Cover for the electronics on top of a camera aircraft, 20 a year. Origin: the centre post; x points to the tail.

- It is held only at the post, which has a flat 30 mm seat and an M5 thread. A 34 mm washer lies on top.
- Below is an open oval shell, 236 mm wide, that reaches forward to x = −160 mm. A tail fairing's open top reaches back to x = 180 mm. Rain must run off outside both.
- Warm air from a converter must get out all round under the cover's edge.
- Wires rise up to 25 mm above that edge near the middle.
- Propellers sweep to within 235 mm of the centre, at the cover's height, in three directions: 0°, 120° and 240°.
- A satellite receiver and a backup radio sit underneath.
- Full sun, rain, rotor wash; as light as possible.

Radio has to pass, so metal is out, and full sun favours ASA. At 20 a year a vacuum-formed sheet over a plug makes sense where an injection mould wouldn't.

The plan is an oval because what lies below is longer than it is wide. At the rim it measures 378 × 269 mm: 9 mm beyond the fairing's top, about 16 mm beyond the shell at each side, and 46 mm short of the tail propeller. The ring that stays open underneath is the way out for the air.

The section is part of an ellipse, 67 mm high. It sheds water, clears the wires, and leans in by at least 10° at the rim, so it lifts off the plug. The double curve stiffens a wall of only 1.6 mm.

At the crown it ends in a flat of about 59 × 42 mm, which gives post and washer a true seat round the single 5.5 mm hole.

CAD program (build123d, mm):

```python
"""Dome."""

import math
from collections import namedtuple
from functools import cache
from build123d import *

DOWN = (0, 0, -1)
ON_BASE = (Align.CENTER, Align.CENTER, Align.MIN)
Drilled = namedtuple("Drilled", "at along d depth thread", defaults=(0,))  # thread: the tapped depth
PITCH = {3: 0.5, 4: 0.7, 5: 0.8, 6: 1, 8: 1.25, 10: 1.5, 12: 1.5, 20: 1.5, 22: 1}
CLEAR = {3: 3.4, 4: 4.5, 5: 5.5, 6: 6.6, 8: 9, 10: 11}
DOME = (190, 135, 76)
DOME_WALL = 1.6
DOME_ARC = (6, 81)


def drill(holes):
    """Cuts holes; a blind tapped one runs on at its core size and ends in the drill's point."""
    for hole in holes:
        mouth = Plane(origin=hole.at, z_dir=hole.along)
        with Locations(mouth):
            Cylinder(hole.d / 2, hole.thread or hole.depth, align=ON_BASE, mode=Mode.SUBTRACT)
        if 0 < hole.thread < hole.depth:
            core = (hole.d - PITCH[hole.d]) / 2
            with Locations(mouth):
                Cylinder(core, hole.depth, align=ON_BASE, mode=Mode.SUBTRACT)
            with Locations(mouth.offset(hole.depth)):
                Cone(core, 0, core * math.tan(math.radians(31)), align=ON_BASE, mode=Mode.SUBTRACT)


def ovals(rows, x=0):
    """A solid through level ellipses: height, half length, half width, and the centre if it is not at x."""
    with BuildPart() as solid:
        for z, a, b, *centre in rows:
            with BuildSketch(Plane(origin=(*(centre or [x]), 0, z))):
                Ellipse(a, b)
        loft()
    return solid.part


def dome_rows(wall, start=DOME_ARC[0]):
    a, b, h = (size - wall for size in DOME)
    rim = math.sin(math.radians(DOME_ARC[0])) * DOME[2]
    angles = [math.radians(start + k * (DOME_ARC[1] - start) / 10) for k in range(11)]
    return [(h * math.sin(t) - rim, a * math.cos(t), b * math.cos(t)) for t in angles]


DOME_H = dome_rows(0)[-1][0]
DOME_HOLES = [Drilled((0, 0, DOME_H), DOWN, CLEAR[5], 2 * DOME_WALL)]


@cache
def make_dome():
    with BuildPart() as dome:
        add(ovals(dome_rows(0)))
        add(ovals(dome_rows(DOME_WALL, 3)), mode=Mode.SUBTRACT)
        drill(DOME_HOLES)
    return dome.part


result = make_dome()
```
